One of six struts that hold a probe's fixed dish antenna on its truss is still to be designed. The dish weighs about 3 kg. Allow 100 N along this strut.

Coordinates are in millimetres from the roll axis, with z above the body's top face. The lower end is centred at (-54, 115, 338) on a level ring floor, 3 mm thick, which runs from radius 118 to 153. The upper end is centred at (-7.5, -4, 419) on a flat aluminium clip 6 mm thick. The clip's face looks along (0, 0.79, -0.62). A second strut lands on the same clip, 15 mm away between centres. Both ends are welded, and the ring and clip are of 6061. Three a year.

The two points are 151 mm apart, and over that length almost any tube is strong enough. What settles the size is the welding, and the room on the clip.

I take 12 x 1.5 mm tube in 6061-T6. At 100 N it carries 2 MPa, and a column this short would yield before it buckled. A thinner wall would hold too, but it burns through easily against a 6 mm clip. A thicker tube would crowd its neighbour: cut at a slant, this one is 12.6 mm long on the clip and leaves 2.4 mm between the two struts.

The tube is sawn to length with a mitre at each end, 18° off square at the clip and 57° at the ring, so it sits flat on both faces and needs no end fittings. The steep cut makes a footprint 22 mm long on the ring. That overhangs the floor's inner edge by about 2 mm, where the weld has to stop.

The part in CadQuery (millimetres):

```python
"""Left rear strut."""

import cadquery as cq

TRUSS_Z = 335
DISH_TILT = 38
DISH_AT = (0, -135, 570)
SKIRT_B = 190
SKIRT_T = 0.6
UP = cq.Vector(0, 0, 1)
DISH = cq.Location(DISH_AT, (1, 0, 0), -DISH_TILT)


def point(frame, xyz):
    return cq.Vector((frame * cq.Location(cq.Vector(xyz))).toTuple()[0])


def direction(frame, way):
    return point(frame, way) - point(frame, (0, 0, 0))


def along(a, b, side=UP):
    """A frame at a, with z toward b and x toward side."""
    axis = (b - a).normalized()
    return cq.Location(cq.Plane(origin=a, xDir=side - axis * axis.dot(side), normal=axis))


def mitred_tube(a, b, d, wall, start=UP, end=UP):
    """A tube from a to b, in the frame along(a, b, start), cut to lie on two faces that look along start and end."""
    back, length = along(a, b, start).inverse, (b - a).Length
    tube = (
        cq.Workplane("XY", origin=(0, 0, -2 * d))
        .circle(d / 2)
        .circle(d / 2 - wall)
        .extrude(length + 4 * d)
    )
    for z, way, outward in ((0, start, -1), (length, end, 1)):
        normal = direction(back, way)
        if normal.z * outward < 0:
            normal = normal * -1
        waste = cq.Workplane(cq.Plane(origin=(0, 0, z), normal=normal)).rect(10 * d, 10 * d).extrude(5 * d)
        tube = tube.cut(waste)
    return tube


CLIP_T = 6

# A frame in the middle plane of the skirt's flat: z outward, y up.
SEAT = cq.Location(cq.Plane(origin=(0, SKIRT_B, -38), xDir=(-1, 0, 0), normal=(0, 1, 0)))
CLIP = DISH * SEAT * cq.Location((0, 0, SKIRT_T / 2))

a = point(cq.Location((0, 0, 0), (0, 0, 1), 115), (127, 0, TRUSS_Z + 3))
b = point(CLIP, (7.5, 0, CLIP_T))
normal = direction(CLIP, UP)

result = mitred_tube(a, b, 12, 1.5, UP, normal)
```
